Shaft for the rotor of a 1.5 kW servo motor, running up to 3,000 rpm with 21.5 N m at peak. Datum: the motor's mounting face; negative stations lie outside the motor.

- Driven socket: standard shaft end 24 h6 with an 8 x 7 x 36 key, ending at -55.
- Oil seal: runs on 30 mm, from -5 to 2.
- Front bearing: bore 30, from 4 to 20, held both ways.
- Rotor core: steel, bore 34, 70 across, from 24 to 76. It passes on the full torque.
- Rear bearing: bore 20, from 84 to 98. Behind it the shaft passes an 18 mm hole, from 100 to 105.
- Encoder hub: taper 1:10, 10 mm at station 106, 8 long, drawn on by an M3 screw in the shaft's end.
- 3,000 shafts are needed a year.

From tip to tip the shaft is 169 mm, and its largest diameter is 39, so it is turned from C45 bar and ground on the seats. Grinding needs a 60° centre in each end: one 5 mm wide goes into the tip, and the mouth of the M3 hole is countersunk to the same width. That takes 1.7 mm of the thread and leaves the hub's M3 x 10 screw about 4 mm, which is enough in steel.

Plain C45 is too soft under the oil seal. The track runs at 4.7 m/s, where a lip seal needs about 55 HRC, and the bar stays below 30. From -5 to 2 it is therefore induction-hardened to 55 HRC before it is ground, so that the wheel also takes off the distortion.

That 39 mm collar, 4 long, stops two neighbours at once: the front bearing on one side and the rotor core on the other. From there the steps fall toward both ends, so every part slides on over smaller diameters. The front bearing has to pass the seal's track; if that were 30 like the bearing's own seat, the bearing would be pressed along it and could score it. The track, from -5 to the clip's groove, is therefore ground to 29.95, which still suits the seal; the bearing's seat stays at 30 k5. A clip in a 28.6 mm groove holds the bearing from the front.

The core's seat is 34.04. With 0.04 of interference it grips at about 94 MPa and holds some 1,000 N m, so it needs no key.

The weakest section under torque is the keyed end. With 4 mm cut away it is as good as 20 mm round, and 21.5 N m gives 14 MPa. The key sees 1.8 kN. This end is ground to between 23.987 and 24, and the model draws it at 23.99; at 23.98 it would be 0.007 under the h6 band.

At the tail a 1:10 taper centres the encoder hub without play. It begins 0.5 early, which leaves room to draw the hub on.

The model, in CadQuery:

```python
"""Motor shaft."""

import cadquery as cq

PRESS = 0.04  # interference between two made pieces
LEAD_IN = 0.5
PITCH = {3: 0.5, 4: 0.7, 5: 0.8, 8: 1.25}
TAP_DRILL = {3: 2.5, 4: 3.3, 5: 4.2, 8: 6.8}
DRIVE_BEARING = (30, 62, 16)  # 6206
TAIL_BEARING = (20, 47, 14)  # 6204
CIRCLIP = {17: (1, 16.2, 3.8, 2.3, 1.7, 3.3), 30: (1.5, 28.6, 5, 3.5, 2, 4.2), 40: (1.75, 37.5, 6, 4.4, 2.5, 5.6), 62: (1.5, 63.2, 0, 2.3, 0, 14)}  # DIN 471, and a snap ring SB 62: thickness, groove, lug, back, hole, gap
CIRCLIP_PLAY = 0.1
KEY_SIZE = {8: (7, 4, 3.3), 5: (5, 3, 2.3)}  # DIN 6885 by width: height, depth in the shaft, depth in the hub
KEY_W = 8
FRAME_AT, FRAME_L = 17, 62
DRIVE_BEARING_AT = 4
REAR_AT, REAR_L = FRAME_AT + FRAME_L, 26
TAIL_BEARING_Z, TAIL_D = 5, 17
SHEETS, SHEET_T = 104, 0.5
STACK_AT, STACK_L = 24, SHEETS * SHEET_T
CORE_BORE = 34
MOTOR_SHAFT_D, MOTOR_TIP_AT, MOTOR_STEP_AT = 24, -55, -5  # standard 24 h6 x 55
KEYED_END_D = MOTOR_SHAFT_D - 0.01  # h6 runs from 23.987 to 24
SEAL_TRACK_D = DRIVE_BEARING[0] - 0.05  # the drive bearing slides over it; induction-hardened to 55 HRC from -5 to 2, then ground
CENTRE_W, CENTRE_DRILL = 5, 2.5  # the shaft is ground between centres
MOTOR_KEY_L, MOTOR_KEY_AT = 36, MOTOR_TIP_AT + 5
STUB_D, STUB_AT, STUB_L, STUB_THREAD_L = 10, REAR_AT + REAR_L + 1, 8, 9
STUB_TAPER, HUB_DRAW = 1 / 10, 0.5  # the taper centres the hub and grips it; room to draw it on


def contour(points):
    """The (radius, z) corners of a turned contour, with its chamfers worked in."""
    line = [cq.Vector(p[0] / 2, p[1]) for p in points]
    face = cq.Vector(-1, 0)
    around = [line[0] + face, *line, line[-1] + face]
    corners = []
    for before, corner, after, (_, _, *edge) in zip(around, line, around[2:], points):
        corners += [corner + (v - corner).normalized() * edge[0] for v in (before, after)] if edge else [corner]
    return [(c.x, c.y) for c in corners]


def turned(outside):
    """A solid turned about z, from the (diameter, z, chamfer) corners of its outside."""
    corners = list(dict.fromkeys([(0, outside[0][1]), *contour(outside), (0, outside[-1][1])]))
    return cq.Workplane("XZ").polyline(corners).close().revolve(360, (0, 0, 0), (0, 1, 0))


def drill_depth(size, thread_length):
    return thread_length + 2.5 * PITCH[size]


def tapped_hole(size, length):
    """A blind tapped hole that opens at z = 0 and runs toward -z."""
    core, depth = TAP_DRILL[size], drill_depth(size, length)
    return turned([(0, -depth - 0.18 * core), (core, -depth), (core, -length), (size, -length), (size, 0)])


def centre():
    """A 60 degree centre that opens at z = 0 and runs toward -z."""
    cone = (CENTRE_W - CENTRE_DRILL) * 3**0.5 / 2
    return turned([(0, -cone - 1.3 * CENTRE_DRILL), (CENTRE_DRILL, -cone - CENTRE_DRILL), (CENTRE_DRILL, -cone), (CENTRE_W, 0)])


def circlip_groove(size, at):
    """A groove whose ring bears on the face at this station, from in front."""
    thickness, groove, *_ = CIRCLIP[size]
    width = thickness + CIRCLIP_PLAY
    return cq.Workplane("XY", origin=(0, 0, at - width)).circle(size - groove / 2).circle(groove / 2).extrude(width)


def keyway(shaft_d, width, start, length):
    """A round-ended keyway, from its floor up; it opens toward +x."""
    return (
        cq.Workplane("YZ", origin=(shaft_d / 2 - KEY_SIZE[width][1], 0, start + length / 2))
        .slot2D(length, width, 90)
        .extrude(width)
    )


TAIL_BEARING_AT = REAR_AT + TAIL_BEARING_Z
MOTOR_SHAFT_OUTSIDE = [(KEYED_END_D, MOTOR_TIP_AT, 1), (KEYED_END_D, MOTOR_STEP_AT), (SEAL_TRACK_D, MOTOR_STEP_AT, 0.8), (SEAL_TRACK_D, DRIVE_BEARING_AT - 1),  # this step lies in the clip's groove
                       (DRIVE_BEARING[0], DRIVE_BEARING_AT - 1), (DRIVE_BEARING[0], DRIVE_BEARING_AT + DRIVE_BEARING[2]),
                       (39, DRIVE_BEARING_AT + DRIVE_BEARING[2]), (39, STACK_AT), (CORE_BORE + PRESS, STACK_AT), (CORE_BORE + PRESS, STACK_AT + STACK_L, 1), (26, STACK_AT + STACK_L), (26, TAIL_BEARING_AT),
                       (TAIL_BEARING[0], TAIL_BEARING_AT), (TAIL_BEARING[0], TAIL_BEARING_AT + TAIL_BEARING[2] + 0.5, LEAD_IN), (TAIL_D, TAIL_BEARING_AT + TAIL_BEARING[2] + 0.5), (TAIL_D, STUB_AT - HUB_DRAW),
                       (STUB_D + HUB_DRAW * STUB_TAPER, STUB_AT - HUB_DRAW), (STUB_D - STUB_L * STUB_TAPER, STUB_AT + STUB_L, LEAD_IN)]

result = (
    turned(MOTOR_SHAFT_OUTSIDE)
    .cut(circlip_groove(30, DRIVE_BEARING_AT))
    .cut(keyway(MOTOR_SHAFT_D, KEY_W, MOTOR_KEY_AT, MOTOR_KEY_L))
    .cut(tapped_hole(3, STUB_THREAD_L).translate((0, 0, STUB_AT + STUB_L)))
    .cut(centre().translate((0, 0, STUB_AT + STUB_L)))
    .cut(centre().rotate((0, 0, 0), (1, 0, 0), 180).translate((0, 0, MOTOR_TIP_AT)))
)
```
